Design the middle key of a five-key cluster on a toy robot's controller; it switches the robot on, and 100,000 are needed a year. Four other keys surround it, their edges 4.3 mm from its axis and their undersides at height 0, and each of them moves down 0.5 mm when pressed; the housing's face is at +2.4 mm. The key stands on a rubber dome, 7 mm wide at the mat's surface at -2.6 mm and narrowing to 4.4 mm, whose 3.3 mm stem rises to +2.0 mm; it too travels 0.5 mm, must be easy to find with a thumb, and must not fall or be pulled out, though no part of the housing reaches it.

No housing edge is near enough to hold this key, so the four keys round it have to. It gets a flange 10 mm square that reaches 0.7 mm under their edges.

The flange's top lies at -0.7 mm. A neighbour pressed down by 0.5 mm still clears it by 0.2 mm, so pressing one key does not press another. Its underside is 0.9 mm above the mat, more than the key's own travel.

The cap is 8 mm square, 0.3 mm from its neighbours, and stands 0.8 mm above the housing's face. Its top edge is chamfered.

A 3 mm hole squeezes the 3.3 mm rubber stem and holds the key without glue. Below it, a 6 mm recess makes room for the dome.

It is injection moulded in ABS, like any hard key cap. The mould parts at the underside, and the gate is on the flange, where nobody sees it.

The part in CadQuery (millimetres):

```python
"""Centre key. Its flange lies under the four keys round it, below their travel"""

import cadquery as cq

DRAFT = 0.6
KEY_H = 3.2
KEY_FLANGE = 1
KEY_FLANGE_T = 1
KEY_TRAVEL = 0.5
CENTRE_KEY = 8
DOME_D = 7
PLUNGER_D = 3.3
PLUNGER_SQUEEZE = 0.3


def outline(size, radius):
    """A square with round corners."""
    return cq.Sketch().rect(size, size).vertices().fillet(radius)


CENTRE_FLANGE_Z = -KEY_TRAVEL - 0.2 - KEY_FLANGE_T

flange = (
    cq.Workplane("XY", origin=(0, 0, CENTRE_FLANGE_Z))
    .placeSketch(outline(CENTRE_KEY + 2 * KEY_FLANGE, 1))
    .extrude(KEY_FLANGE_T)
)

key_cap = (
    cq.Workplane("XY", origin=(0, 0, CENTRE_FLANGE_Z))
    .placeSketch(outline(CENTRE_KEY, 0.6))
    .extrude(KEY_H - CENTRE_FLANGE_Z, taper=DRAFT)
    .faces(">Z")
    .edges()
    .chamfer(0.3)
)

plunger = cq.Workplane("XY").circle((PLUNGER_D - PLUNGER_SQUEEZE) / 2).extrude(KEY_H - 1.2)

dome = (
    cq.Workplane("XY", origin=(0, 0, CENTRE_FLANGE_Z))
    .circle((DOME_D - 1) / 2)
    .extrude(-CENTRE_FLANGE_Z, taper=DRAFT)
)

result = flange.union(key_cap.cut(plunger)).cut(dome)
```
